Three ribs run from front to back under the worktop of a double head boring machine. Depths are from the front of the table frame.
- Each rib joins a front member, whose rear face is at 50 mm, to the beam that carries the heads' rails, whose front face is at 500 mm.
- The worktop lies 80 mm above the legs' tops, and the rib may not reach below those.
- Channels that support the boring line end 25 mm from each rib's centre line.
- The heads bore at depth 365 mm. The middle rib has no leg under it. With both heads stalled close together, it takes 1,600 N there.
- A person may lean on the same spot with 500 N.
- One countersunk M6 screw holds the worktop at depth 468 mm. The worktop must lie flat on the rib.
- 900 ribs a year.

The middle rib decides the section, and the two over the legs are made the same. Taken as resting freely on its ends, it spans 450 mm with the load 135 mm from the rear: 2,100 × 315 × 135 / 450 = 198 N m.

Stock S235 tube, 80 x 50 x 2.5 mm and set upright, has a section modulus of about 13,300 mm³, so the stress is 15 MPa. The height brings its top level with the worktop's underside. The 50 mm width meets the channels' ends, and its flat walls give them a straight face to be welded to.

Each rib is sawn square to 450 mm, drilled once, welded in and powder coated. The 9 mm hole takes a rivet nut, because the tube is closed and its wall is too thin for a thread. The countersink lets the nut's head lie flush. The hole is 32 mm from the rear end, where bending is only about 47 N m.

CAD program (CadQuery, mm):

```python
"""Table rib. The origin is the middle of its front end, 50 mm behind the front of the table frame; y runs to the rear, z up."""

import cadquery as cq

TABLE_D = 700
FRAME_H = 80
TUBE_W, TUBE_T, TUBE_R = 50, 2.5, 4
BEAM_W = 200
BEAM_Y = TABLE_D - BEAM_W
TOP_SCREW_Y = 468
RIVET_NUT_D = 9
RIVET_NUT_HEAD = 11


def rivet_nut_seats(body, points, z):
    """Countersunk holes down through a tube's wall."""
    top = cq.Workplane("XY", origin=(0, 0, z))
    return (
        body.copyWorkplane(top)
        .pushPoints(points)
        .cskHole(RIVET_NUT_D, RIVET_NUT_HEAD, 90, depth=FRAME_H / 2)
    )


def pad(w, h, r, length):
    """A rounded rectangle, raised along the rib."""
    return cq.Workplane("XZ").rect(w, h).extrude(length).edges("|Y").fillet(r)


def box_tube(w, h, t, r, length):
    return pad(w, h, r, length).cut(pad(w - 2 * t, h - 2 * t, r - t, length))


rib = box_tube(TUBE_W, FRAME_H, TUBE_T, TUBE_R, TUBE_W - BEAM_Y)
result = rivet_nut_seats(rib, [(0, TOP_SCREW_Y - TUBE_W)], FRAME_H / 2)
```
